**Fan shroud for a generator's cooling pack, 200 a year**

A fan on the engine pushes air forward through a charge cooler and radiator on the skid. The shroud leads the air from fan to cooler.

Datum: the fan's axis (y across, z up); x runs back from the radiator's front.

- **Cooler:** rear face at x = 165, 1,100 wide × 1,040 high. Its side tanks reach x = 215, y = ±545, z = ±515.
- **Posts:** faces at x = 170 from y = ±550 to ±596, M8 bolts at y = ±578, z = ±330.
- **Fan:** 890 mm in diameter. The engine's mounts let it move 9 mm across.
- **Fan ring and wire guard:** sit on a plane at x = 225. The ring is welded on. The guard has eight M6 bolts on a 1,010 mm circle, 30° and 60° from horizontal in each quarter.
- **Charge stubs:** 91.8 mm over their beads, at (420, −440) and (−420, 440).
- **Coolant hoses:** pass above and below, beyond z = ±535.

The cooler's side tanks stand 50 mm behind its core, so a flat plate cannot close the gap to the fan. The shroud is a shallow box that takes the tanks in, with 3 mm beside them and 8 mm behind.

It is laser-cut and folded from 2 mm DC01; a box with straight folds needs no press tool. Its back, 1,100 × 1,040 mm, is the plane for ring and guard. Top and bottom walls end 2 mm from the cooler's rear face, so little air escapes there, and they stay inside the coolant hoses. The side walls turn out into 42 mm flanges that bolt to the posts.

The fan's opening is 920 mm. That is 15 mm round the blades, and 6 mm remain when the engine has moved its full 9 mm.

Two 97 mm holes let the charge stubs through with their beads. Eight 8.7 mm holes take clinch nuts for the guard, because nobody can hold a loose nut inside the closed box.

CAD program (CadQuery, mm):

```python
"""Fan shroud."""

import math
import cadquery as cq

CLEAR = {4: 4.5, 5: 5.5, 6: 6.6, 8: 9, 10: 11, 12: 13.5, 16: 17.5}
CLINCH = {4: (5.4, 7.9, 2), 6: (8.7, 11, 4)}  # self-clinching nuts: hole, body, height
CLINCH_HOLE = CLINCH[6][0]
FAN_D = 890
PACK_HALF = 550
CORE_HALF_H = 520
CHARGE_STUB_HOLE = 97
SHROUD_X = 225
SHROUD_T = 2
FAN_TIP_GAP = 15
RADIATOR_POST_W, RADIATOR_POST_T, RADIATOR_POST_FLANGE = 170, 4, 46
SHROUD_BOLT_Y = PACK_HALF + 28
SHROUD_BOLT_Z = (-330, 330)
HOT_STUB = (420, -440)
COLD_STUB = (-420, 440)
GUARD_CIRCLE = 1010
GUARD_FEET = (30, 60, 120, 150, 210, 240, 300, 330)
GUARD_BOLTS = [(GUARD_CIRCLE / 2 * math.cos(math.radians(a)), GUARD_CIRCLE / 2 * math.sin(math.radians(a))) for a in GUARD_FEET]
BOTH = (-1, 1)
CENTRE = [(0, 0)]

lip, edge, bend = RADIATOR_POST_W + SHROUD_T, PACK_HALF + RADIATOR_POST_FLANGE - RADIATOR_POST_T, 2 * SHROUD_T
inner_x, inner_y = SHROUD_X - SHROUD_T, PACK_HALF - SHROUD_T


def at_bend(e):
    """True for the upright edges at the bends, not those at the free ends of the flanges."""
    return abs(e.Center().y) < edge - 1


# Web, side walls and bolting flanges
sides = (
    cq.Workplane("XY", origin=(0, 0, bend - CORE_HALF_H))
    .polyline([
        (lip, -edge), (lip, -PACK_HALF), (SHROUD_X, -PACK_HALF),
        (SHROUD_X, PACK_HALF), (lip, PACK_HALF), (lip, edge),
        (lip - SHROUD_T, edge), (lip - SHROUD_T, inner_y), (inner_x, inner_y),
        (inner_x, -inner_y), (lip - SHROUD_T, -inner_y), (lip - SHROUD_T, -edge),
    ])
    .close()
    .extrude(2 * (CORE_HALF_H - bend))
)
sides = sides.edges("|Z").filter(at_bend).edges("<<X[1] or >>X[1]").fillet(SHROUD_T)
sides = sides.edges("|Z").filter(at_bend).edges("<X or >X").fillet(bend)

# Web, top and bottom walls
length = 2 * (PACK_HALF - bend)
hollow = (
    cq.Workplane("XY", origin=(lip - 5, 0, 0))
    .box(inner_x - lip + 5, length, 2 * (CORE_HALF_H - SHROUD_T), centered=(False, True, True))
    .edges("|Y and >X")
    .fillet(SHROUD_T)
)
top_and_bottom = (
    cq.Workplane("XY", origin=(lip - 5, 0, 0))
    .box(SHROUD_X - lip + 5, length, 2 * CORE_HALF_H, centered=(False, True, True))
    .edges("|Y and >X")
    .fillet(bend)
    .cut(hollow)
)

shroud = (
    sides.union(top_and_bottom)
    .copyWorkplane(cq.Workplane("YZ", origin=(inner_x, 0, 0)))
    .pushPoints(CENTRE)
    .circle(FAN_D / 2 + FAN_TIP_GAP)
    .cutBlind(SHROUD_T)
    .pushPoints([HOT_STUB, COLD_STUB])
    .circle(CHARGE_STUB_HOLE / 2)
    .cutBlind(SHROUD_T)
    .pushPoints(GUARD_BOLTS)
    .circle(CLINCH_HOLE / 2)
    .cutBlind(SHROUD_T)
    .copyWorkplane(cq.Workplane("YZ", origin=(lip - SHROUD_T, 0, 0)))
    .pushPoints([(s * SHROUD_BOLT_Y, z) for s in BOTH for z in SHROUD_BOLT_Z])
    .circle(CLEAR[8] / 2)
    .cutBlind(SHROUD_T)
)

result = shroud
```
